When a robot's turntable overruns, a steel pawl swings against this piece, which must hold 32 kN from the motor unharmed but give way and absorb 2.6 kJ before the pawl meets the iron base 27 mm further on. From the face where the pawl comes to rest, a solid wall stands 60 mm behind and an M5 thread in the floor 50 mm behind; the pocket is 50 mm wide, and a dog sweeps past 37 mm above its floor. It is replaced after such an event by a mechanic with a hex key, and 600 are needed a year.

Holding one load and folding at a higher one is what a short square tube does along its length. I take 30 x 30 mm section with 3 mm walls in S355, sawn to 60 mm so that its far end bears on the wall and the screw carries no load.

At the screw holes about 254 mm² of steel is left, so 32 kN gives 126 MPa, far from yield. I estimate the folding load at 100 kN; over 27 mm that takes 2.7 kJ. This is barely above the 2.6 asked and has to be tested. A 2 mm wall would fold at about half the load and fall short.

The width leaves 10 mm on each side for the folds. One M5 screw holds the tube down: a 10 mm hole in the top wall lets its head through, and a 5.5 mm hole in the bottom wall takes its shank. Both are close to the rear end, away from the pawl.

The part in CadQuery (millimetres):

```python
"""Crush tube."""

import cadquery as cq

CLEARANCE = {4: 4.5, 5: 5.5, 6: 6.6, 8: 9, 10: 11, 12: 13.5, 20: 24}  # ISO 273
COUNTERBORE = {4: 8, 5: 10, 6: 11, 8: 15, 10: 18, 12: 20, 20: 42}

CRUSH_WIDE = 30
CRUSH_WALL = 3
CRUSH_LONG = 60
CRUSH_SCREW_AT = (CRUSH_LONG - 10, 0)


def slab(wide, radius):
    """A square bar along x with rounded corners, centred in the section."""
    return (
        cq.Workplane("YZ", origin=(0, 0, CRUSH_WIDE / 2))
        .rect(wide, wide)
        .extrude(CRUSH_LONG)
        .edges("|X")
        .fillet(radius)
    )


tube = slab(CRUSH_WIDE, 2 * CRUSH_WALL)  # EN 10219
tube = tube.cut(slab(CRUSH_WIDE - 2 * CRUSH_WALL, CRUSH_WALL))

head_hole = (
    cq.Workplane("XY", origin=(0, 0, CRUSH_WIDE))
    .pushPoints([CRUSH_SCREW_AT])
    .circle(COUNTERBORE[5] / 2)
    .extrude(-(CRUSH_WALL + 1))
)
screw_hole = (
    cq.Workplane("XY")
    .pushPoints([CRUSH_SCREW_AT])
    .circle(CLEARANCE[5] / 2)
    .extrude(CRUSH_WALL + 1)
)

result = tube.cut(head_hole).cut(screw_hole)
```
